Inside a robot's body this shelf spans four posts, carries the computer and holds both body covers; 20 are built a year. From the robot's centre and the shelf's top face (x sideways, y rearward, z up, mm), the posts' inner faces lie at x ±138 with M5 nuts at y −42 and 58, z 17; a 1.7 kg computer, 170 × 120, sits at y −100 on M4 screws at ±92, −55/−145; a circuit board has M3 standoffs at ±56, −30/42; a speaker hangs from M4 screws at ±25, 84; cable posts are screwed on from below at ±80, 88; and grommets for 34 mm holes go at ±110, 66. The front cover is screwed to a face at y −170, x ±110, z −19, and the rear cover with M4 screws to one at y 105, x ±110, z 17.

All the fixings lie on one level or on faces square to it, so a single folded sheet does the job. I laser-cut 2 mm 5052-H32, which takes a bend with an inner radius equal to its thickness.

Flanges 28 mm high stand up along both sides. They bolt flat to the posts, and they stiffen the part that juts out in front. The computer's 17 N act 58 mm ahead of the front post screws: 1 N m, shared by two flanges on edge, or about 2 MPa.

The front flange turns down, since the front cover's screws lie 19 mm below the top face. They go in from behind, and under the shelf there is room for that. The rear flange turns up and has clinch nuts, since its screws come from outside. Clinch nuts also hold the computer. The flanges stop short of each other at the corners, so nothing needs welding. Holes for nuts and standoffs are reamed, as these are pressed in.

CAD program (CadQuery, mm):

```python
"""Upper shelf."""

import cadquery as cq

SPINE_Y = 8  # neck, shoulders and the seam of the shells lie in this plane
CLEAR = {2.5: 2.9, 3: 3.4, 4: 4.5, 5: 5.5, 6: 6.6, 8: 9}
SHEET = 2
POST = 30
POST_X = 153
POST_Y = 50
SHELF_FRONT, SHELF_BACK, SHELF_FLANGE, SHELF_BOLT_Z, SHELF_NOSE = -170, 105, 28, 17, 18
SHELF_HALF = POST_X - POST / 2
RIB_X = 110
LOOM_AT = (110, 66)
LOOM_HOLE = 34
CLINCH_HOLE = 5.4
ARM_TIE_AT = (80, 88)
STANDOFF_D = 4.2
BOARDS = {"vision": (120, 80)}
BOARD_INSET = 4
SHELF_BOARDS = {"vision": (0, 6)}
RACK_Y = SPINE_Y + POST_Y + POST / 2
PC_Y = -100
PC_BOLTS = (184, 90)
SPEAKER_Y = 84
SPEAKER_BOLTS = 50
FAR = 700


def corners(w, h, at=(0, 0)):
    return [(at[0] + a * w / 2, at[1] + b * h / 2) for a, b in ((-1, -1), (1, -1), (1, 1), (-1, 1))]


def drills(plane, points, d):
    return cq.Workplane(plane).pushPoints(points).circle(d / 2).extrude(FAR, both=True)


def board_holes(kind, at=(0, 0)):
    w, h = BOARDS[kind]
    return corners(w - 2 * BOARD_INSET, h - 2 * BOARD_INSET, at)


LOOM_POINTS = [(s * LOOM_AT[0], LOOM_AT[1]) for s in (-1, 1)]


def shelf():
    """Top face at z = 0. Its side flanges bolt to the posts and stiffen its overhang; the shells bolt to the front and rear ones."""
    t = SHEET  # also the inner radius of the bends
    sides = (
        cq.Workplane("XZ", origin=(0, RACK_Y, 0))
        .moveTo(-SHELF_HALF, SHELF_FLANGE)
        .lineTo(-SHELF_HALF, t)
        .tangentArcPoint((2 * t, -2 * t))
        .lineTo(SHELF_HALF - 2 * t, -t)
        .tangentArcPoint((2 * t, 2 * t))
        .lineTo(SHELF_HALF, SHELF_FLANGE)
        .lineTo(SHELF_HALF - t, SHELF_FLANGE)
        .lineTo(SHELF_HALF - t, t)
        .tangentArcPoint((-t, -t))
        .lineTo(-SHELF_HALF + 2 * t, 0)
        .tangentArcPoint((-t, t))
        .lineTo(-SHELF_HALF + t, SHELF_FLANGE)
        .close()
        .extrude(RACK_Y - SHELF_FRONT - SHELF_NOSE)
    )
    ends = (
        cq.Workplane("YZ")
        .moveTo(SHELF_FRONT, -SHELF_FLANGE - t)
        .lineTo(SHELF_FRONT, -2 * t)
        .tangentArcPoint((2 * t, 2 * t))
        .lineTo(SHELF_BACK - 2 * t, 0)
        .tangentArcPoint((t, t))
        .lineTo(SHELF_BACK - t, SHELF_FLANGE)
        .lineTo(SHELF_BACK, SHELF_FLANGE)
        .lineTo(SHELF_BACK, t)
        .tangentArcPoint((-2 * t, -2 * t))
        .lineTo(SHELF_FRONT + 2 * t, -t)
        .tangentArcPoint((-t, -t))
        .lineTo(SHELF_FRONT + t, -SHELF_FLANGE - t)
        .close()
        .extrude(SHELF_HALF - 3 * t, both=True)
    )
    return (
        sides.union(ends)
        .cut(drills("YZ", [(SPINE_Y + s * POST_Y, SHELF_BOLT_Z) for s in (-1, 1)], CLEAR[5]))
        .cut(drills("XZ", [(s * RIB_X, -SHELF_BOLT_Z - SHEET) for s in (-1, 1)], CLEAR[4]))
        .cut(drills("XZ", [(s * RIB_X, SHELF_BOLT_Z) for s in (-1, 1)], CLINCH_HOLE))
        .cut(drills("XY", LOOM_POINTS, LOOM_HOLE))
        .cut(drills("XY", board_holes("vision", SHELF_BOARDS["vision"]), STANDOFF_D))
    )


PC_POINTS = corners(*PC_BOLTS, (0, PC_Y))
SPEAKER_POINTS = [(s * SPEAKER_BOLTS / 2, SPEAKER_Y) for s in (-1, 1)]
ARM_TIE_POINTS = [(s * ARM_TIE_AT[0], ARM_TIE_AT[1]) for s in (1, -1)]

result = (
    shelf()
    .cut(drills("XY", PC_POINTS, CLINCH_HOLE))
    .cut(drills("XY", SPEAKER_POINTS + ARM_TIE_POINTS, CLEAR[4]))
)
```
